- Left landing runner under the belly of a 25 kg drone that lands vertically, sometimes drifting forward, on grass and gravel.
- Datum: z = 0 at the belly's lowest line, x forward from the wing's trailing edge, y to the left.
- Belly surface: z 4.6 at y 48, 7.0 at y 60 and 10.5 at y 72, unchanged from x -12 to 700.
- A fuel vent hose ends at z -12 and must never touch the ground.
- A camera at x 529 needs a clear view out to y 45 at ground level.
- Centre of gravity: about x 231.
- Touchdown at 1 m/s on two runners, at no more than about 4.5 g.
- Wet, petrol drips, rough handling; it is replaced when worn.
- 100 a year, plus 100 of the opposite hand.

Stopping from 1 m/s within 15 mm takes 3.4 g, or 4.4 g with the weight. That calls for something that crushes, so the runner is foam, cut from a profile whose top follows the belly for bonding.

The sole lies 32 below the keel. Take off 15 of crush and the 12 that the vent hose hangs down, and 5 remain for stones. That holds for a fresh runner only. Foam that crushes stays thinner, and after a touchdown that took the full 15, a second one would press the hose 10 into the ground. So measure both runners after every landing, and replace them before the next flight if a sole has lost more than 2. Foam that springs back would last longer, but it pushes harder the further it is pressed, and 4.4 g leaves no room for that.

The runner is 24 wide, from y 48 to 72, just outside the camera's view. Its sole is 613 long, from x 32 to 645, so the centre of gravity stays well inside. Two soles have 29,400 mm², and 4.4 x 245 N over them is 0.037 MPa. The foam grade must crush at about that pressure, which is to be tested. It must stand petrol too, which rules out polystyrene, as petrol dissolves it.

Both ends are raked, 27° at the rear and 47° at the front, so that a forward drift rides over grass instead of peeling the runner off.

CAD program (CadQuery, mm):

```python
"""Skid left. Here z = 0 is the sole, 32 below the belly's lowest line, from which the brief measures."""

import math
import cadquery as cq

POD_HALF = 105
SKID_Y, SKID_W, SKID_SOLE, SKID_RAKES = 60, 24, (32, 645), (27, 47)


def skid_section():
    """Corners as (y, z); the top follows the belly."""
    y0, y1 = SKID_Y - SKID_W / 2, SKID_Y + SKID_W / 2
    return [(y0, 0), (y1, 0), (y1, 42.31), (SKID_Y + 4, 39.87), (SKID_Y - 4, 37.99), (y0, 36.5)]


def make_skid_left():
    (x0, x1), (rear, front) = SKID_SOLE, (50 * math.tan(math.radians(rake)) for rake in SKID_RAKES)
    side = (
        cq.Workplane("XZ")
        .polyline([(x0, 0), (x1, 0), (x1 + front, 50), (x0 - rear, 50)])
        .close()
        .extrude(POD_HALF, both=True)
    )
    return (
        cq.Workplane("YZ")
        .workplane(offset=-50)
        .polyline(skid_section())
        .close()
        .extrude(x1 + 150)
        .intersect(side)
    )


result = make_skid_left()
```
